When a finger of our prosthetic hand bends, the back of its drive housing turns out from under the palm's soft collar. The bare housing has a step and a hard heel there, which would snag the collar. We want a smooth covering that turns with the finger.

Datum: the knuckle axis; up is toward the fingertip.

- The housing's back is half round about a line 8 mm behind the axis. Its radius is 4.5 mm from the heel, 5.7 below, to 6.4 above, and 5.8 mm from there on.
- The collar's inside lies 15.1 mm behind the axis.
- The finger's own sleeve starts 13.8 above.
- A fixed bracket lies 6 below and must not be touched with the finger straight.

The knuckle turns 90°, in wet and dirt, thousands of times. 1,200 a year.

The collar must slide over this piece while the knuckle turns, so below the axis its back is rounded about the knuckle axis, at 14.7 mm. It keeps 0.4 mm from the collar at every angle. Above the axis it runs on straight, as a half round of R6.7, to 10 mm, short of the sleeve.

The inside is the housing's own shape. That leaves 0.9 mm of wall over the wide tube and 2.2 mm over the narrower neck, and so fills the step between them.

The cap covers only the back, from 8.5 mm behind the axis outward, so it can be set on from behind and bonded. Its lower edge ends 5.3 mm below the axis and clears the bracket by 0.7 mm.

Silicone follows the housing closely and doesn't scratch the collar. The shape is hollow and round both ways, so it is moulded.

CAD program (CadQuery, mm):

```python
"""Knuckle cap."""

import cadquery as cq

MODULE = 0.5
TEETH = 20
WORM_PITCH_D = 6
CENTRES = (MODULE * TEETH + WORM_PITCH_D) / 2
TUBE_R = 5.8
TUBE_START = 6.4
NECK_R, HEEL_Z, HEEL_R = 4.5, -5.7, 3
CAP_R = 6.7
CAP_END = 10


def dome_section(z, radius, to_y):
    """Round on the back of the drive, with straight sides as far as to_y."""
    return (
        cq.Workplane("XY", origin=(0, 0, z))
        .moveTo(-radius, -CENTRES)
        .threePointArc((0, -CENTRES - radius), (radius, -CENTRES))
        .lineTo(radius, to_y)
        .lineTo(-radius, to_y)
        .close()
    )


def neck_room():
    back, front = -CENTRES - NECK_R, 1 - CENTRES
    profile = (
        cq.Workplane("YZ")
        .moveTo(back, TUBE_START)
        .lineTo(back, HEEL_Z + HEEL_R)
        .tangentArcPoint((back + HEEL_R, HEEL_Z), relative=False)
        .lineTo(front, HEEL_Z)
        .lineTo(front, TUBE_START)
        .close()
        .extrude(TUBE_R, both=True)
    )
    neck = dome_section(HEEL_Z, NECK_R, front).extrude(TUBE_START - HEEL_Z).intersect(profile)
    return neck.union(dome_section(TUBE_START, TUBE_R, front).extrude(10))


def knuckle_cap_skin():
    hood = dome_section(0, CAP_R, 1 - CENTRES).extrude(CAP_END)
    heel = dome_section(0, CAP_R, 1 - CENTRES).revolve(45, (0, 0, 0), (1, 0, 0))
    bounds = cq.Workplane("XY", origin=(0, -20, HEEL_Z + 0.4)).box(
        16, 20 - CENTRES - 0.5, 20, centered=(True, False, False)
    )
    return hood.union(heel).intersect(bounds)


skin = knuckle_cap_skin()
room = neck_room()

result = skin.cut(room)
```
